Children slide a cabinet door with this; it needs 20 N at most, but allow for a 100 N jerk. Four per cabinet makes 1200 a year.

It goes into the face of a plywood door 18 thick, centred 51 from the door's edge. Taking the door's face as datum, you may go up to 10 deep. In front there is much less room: another door slides past 5.5 away, and a lock flange on its back stands out 2, so stay within 2.5. Across the face there is room for 45 by 100.

Two or three fingertips must find a hold from either side, with no sharp edge. The finish should be bright and stand up to years of handling in dry rooms.

A raised handle would hit the passing door, so the pull is a sunk cup with a thin flange. I press it from 0.6 mm DC01 steel, a soft grade that draws well, and nickel-plate it. The flange stands only 0.6 mm off the door, which leaves 2.9 mm under the passing lock.

Inside, the cup is 58.6 mm long, 19.6 mm wide and 8 mm deep: room for three small fingertips, with a steep wall on either side to push against. The ends are half-round and the bottom edge has a 5 mm outside radius, so the sheet draws without sharp corners. Where the cup meets the flange, the visible edge is rounded to about 3 mm for the fingers.

The flange's outer rim stands 0.6 mm off the door, where children's fingers slide over it. Cut square, its top edge would miss the need for no sharp edge; it wants a radius of at least 0.2 mm. I round it to 0.3 mm all round, half the sheet's thickness. The rim is deburred and rounded before plating.

The flange is 80 x 34 mm and hides the edge of the pocket. It is glued down. Its flat part is about 1190 mm², so a 100 N jerk puts less than 0.1 MPa on the glue, before counting the cup.

The model, in FreeCAD:

```python
"""Pull."""

import FreeCAD as App
import Part
from FreeCAD import Vector

GLUE_GAP = 0.2
PULL_W = 34
PULL_H = 80
PULL_T = 0.6
CUP_W, CUP_H, CUP_DEPTH, CUP_R, CUP_LIP_R = 21, 60, 8, 5, 2.5
RIM_R = 0.3  # on the flange's outer top edge, for the fingers


def pull_form(inset, size):
    """The pull's underside, moved in by inset, as a solid below a plate of the given size."""
    r = (CUP_W - GLUE_GAP) / 2 - inset
    y = (CUP_H - GLUE_GAP) / 2 - inset - r
    z = inset - CUP_DEPTH
    slot = Part.Wire([
        Part.LineSegment(Vector(r, -y, z), Vector(r, y, z)).toShape(),
        Part.Arc(Vector(r, y, z), Vector(0, y + r, z), Vector(-r, y, z)).toShape(),
        Part.LineSegment(Vector(-r, y, z), Vector(-r, -y, z)).toShape(),
        Part.Arc(Vector(-r, -y, z), Vector(0, -y - r, z), Vector(r, -y, z)).toShape(),
    ])
    cup = Part.Face(slot).extrude(Vector(0, 0, CUP_DEPTH))
    bottom = [e for e in cup.Edges if e.CenterOfMass.z < z + 0.1]
    cup = cup.makeFillet(CUP_R - inset, bottom)

    length, width, height = size
    plate = Part.makeBox(length, width, height, Vector(-length / 2, -width / 2, inset))
    form = cup.fuse(plate).removeSplitter()
    lip = [
        e for e in form.Edges
        if abs(e.CenterOfMass.x) < CUP_W / 2
        and abs(e.CenterOfMass.y) < CUP_H / 2
        and abs(e.CenterOfMass.z - inset) < 0.1
    ]
    return form.makeFillet(CUP_LIP_R + inset, lip)


pull = pull_form(0, (PULL_W, PULL_H, PULL_T)).cut(
    pull_form(PULL_T, (PULL_W, PULL_H, PULL_T))
).removeSplitter()

corners = [
    e for e in pull.Edges
    if abs(e.CenterOfMass.x) > PULL_W / 2 - 0.1 and abs(e.CenterOfMass.y) > PULL_H / 2 - 0.1
]
pull = pull.makeFillet(1.5, corners)

# the fillet follows the rounded corners all round the rim
rim = [
    e for e in pull.Edges
    if e.CenterOfMass.y > PULL_H / 2 - 0.1 and e.CenterOfMass.z > PULL_T - 0.1
]
result = pull.makeFillet(RIM_R, rim)
Part.show(result)
```
